A plastic link inside each leg of a toy robot keeps the foot level, and its upper eye needs a fixed pivot on the body, 200,000 a year. Measured outward from the body's side face, the pivot passes the leg's wall from 0.75 to 2.35 mm, where the ends of a curved slot strike it to stop the swing, and then the link from 2.55 to 5.75 mm, whose eye is 5.4 mm across outside; inward there is a plastic boss up to 9.3 mm deep, and all bores can be moulded to suit. The link pulls or pushes with up to 67 N, turns 10° each way, and must not slide off.

The link's middle lies 4.15 mm from the body's face, so 67 N bends the pin with 278 N mm. At 3 mm diameter that is 105 MPa, easy for plain cold-heading steel without hardening. The size also leaves more than 1 mm of plastic round the hole in the link's eye.

A head 4.4 mm across and 0.8 thick keeps the link on, with 0.2 mm of play under it, so no clip is needed. Head and shank come from one piece of wire on a header. The shank is 14 mm long, of which 8 mm stands in the boss. That is about twice the load's lever, so the plastic isn't prised open. It is pressed in, and a knurl in the seat keeps it from creeping out. The tip is chamfered to start straight, and the rest stays smooth for the link and the leg's stop.

The model, in CadQuery:

```python
"""Link pin, along z, which points outward. The underside of its head is on z = 0, 5.95 mm from the body's side face."""

import cadquery as cq

ROD = 3
ROD_L = 14
ROD_PROFILE = [(0, -ROD_L), (ROD / 2 - 0.3, -ROD_L), (ROD / 2, -ROD_L + 0.4), (ROD / 2, 0), (2.2, 0), (2.2, 0.5), (1.9, 0.8), (0, 0.8)]

# the knurl in its seat isn't drawn, and must still pass through the link's eye; the head keeps the link on
pin = cq.Workplane("XZ").polyline(ROD_PROFILE).close().revolve(360, (0, 0, 0), (0, 1, 0))

result = pin
```
